In a plug crimper, this part drives the contacts of 6-, 8- and 4-position plugs, at 1.02 mm pitch, to 6.02 mm above their nest floors with 1,125, 1,500 and 750 N. It rides in a slide; from the slide's front face and middle, the plugs are centred at y -12.1, 1 and 13.1, the floors are 9.0 mm ahead at full stroke, and the slide offers a 10.0 mm wide, 13.3 mm deep seat centred at y 1, a bearing face 6 mm back out to y ±9.1, and an M3 thread 8 mm back at y 1. At full stroke the frame's fingers, between the plug openings, meet the slide's front face; at rest two frame lugs stand 4 mm behind that face, from y ±9.3 outward. Under load the tool yields 0.12 mm, and 0.1 mm more at the outer plugs; 3.15 mm of thickness is free, the plug openings are 9.8, 9.8 and 5.4 mm wide, and 50,000 are made a year.

One plate carries all three combs, so their spacing is fixed in a single piece. It is 3 mm O1 tool steel, blanked, slit with a saw, hardened to 56 HRC, then ground on tips, shoulders and shank.

Slits of 0.60 mm at 1.02 mm pitch leave 0.42 mm teeth. An 8P tooth carries 1,500 / 8 = 188 N on 0.42 x 3 mm, or 149 MPa.

The middle comb reaches 9.0 - 6.02 + 0.12 = 3.10 mm ahead of the slide. The outer two reach 3.20 mm, to make up for the extra yield.

Two shoulders take the thrust on the bearing face. The 9.98 mm shank locates the teeth sideways with 0.02 mm of play, and the screw only clamps.

The outer combs overhang the shoulders. For the 6P comb, 1,125 N x 3.2 mm on a 3.6 x 3 mm section gives about 560 MPa, which calls for hardened steel.

CAD program (CadQuery, mm):

```python
"""Contact punch. Three combs, one tooth to a contact; two shoulders bear on the slide, and the shank fits its seat."""

import cadquery as cq

PLAY = 0.1
CRIMP_H = 6.02
CONTACT_PITCH = 1.02
NEST_Y = {6: -12.1, 8: 1, 4: 13.1}
FINGER_L = 9
BAR_L = 4
PUNCH_SCREW = (8, NEST_Y[8])
GIVE = 0.12  # the pins' play and the tool's flex hold the combs back so far in a crimp
OUTER_GIVE = 0.1  # in an outer nest slide and punch also cock, so those combs are this much longer
COMB_L, TOOTH_L, SLIT_W = FINGER_L - CRIMP_H + GIVE, 1.5, 0.6
COMB_T, COMB_RIM, COMB_HOLE, SHANK_L, SEAT_W, SHANK_PLAY, SHOULDER_X, SHOULDER_Y = 3, 0.4, 3.4, 13, 10, 0.02, 6, 8.9


def plate(rows):
    body = cq.Workplane("XY").polyline([row[:2] for row in rows]).close().extrude(COMB_T)
    for x, y, radius in rows:
        if radius:
            corner = cq.selectors.NearestToPointSelector((x, y, COMB_T / 2))
            body = body.edges("|Z").edges(corner).fillet(radius)
    return body


def slits(ways):
    return [NEST_Y[ways] + (k - ways / 2) * CONTACT_PITCH for k in range(ways + 1)]


def contact_punch_outline():
    back, combs = BAR_L - 2 * PLAY, []
    low, high = (NEST_Y[8] + side * (SEAT_W - SHANK_PLAY) / 2 for side in (-1, 1))
    for ways, y in NEST_Y.items():
        half, tip = (ways * CONTACT_PITCH - SLIT_W) / 2 + COMB_RIM, -COMB_L - OUTER_GIVE * (ways != 8)
        combs += [(2 * PLAY, y - half, 0.6), (tip, y - half, 0), (tip, y + half, 0), (2 * PLAY, y + half, 0.6)]
    heels = [[(back, end, 1.5), (back, y, 0.5), (SHOULDER_X, y, 0.5), (SHOULDER_X, shank, 0.5), (SHANK_L, shank, 1.5)]
             for end, y, shank in ((combs[-1][1], SHOULDER_Y, high), (combs[0][1], -SHOULDER_Y, low))]
    return combs[1:-1] + heels[0] + heels[1][::-1]


gaps = (
    cq.Workplane("XY")
    .pushPoints([(-COMB_L, y) for ways in NEST_Y for y in slits(ways)])
    .rect(2 * TOOTH_L, SLIT_W)
    .extrude(COMB_T)
)

punch = (
    plate(contact_punch_outline())
    .cut(gaps)
    .faces(">Z")
    .workplane(origin=(0, 0, 0))
    .pushPoints([PUNCH_SCREW])
    .hole(COMB_HOLE)
)

result = punch
```
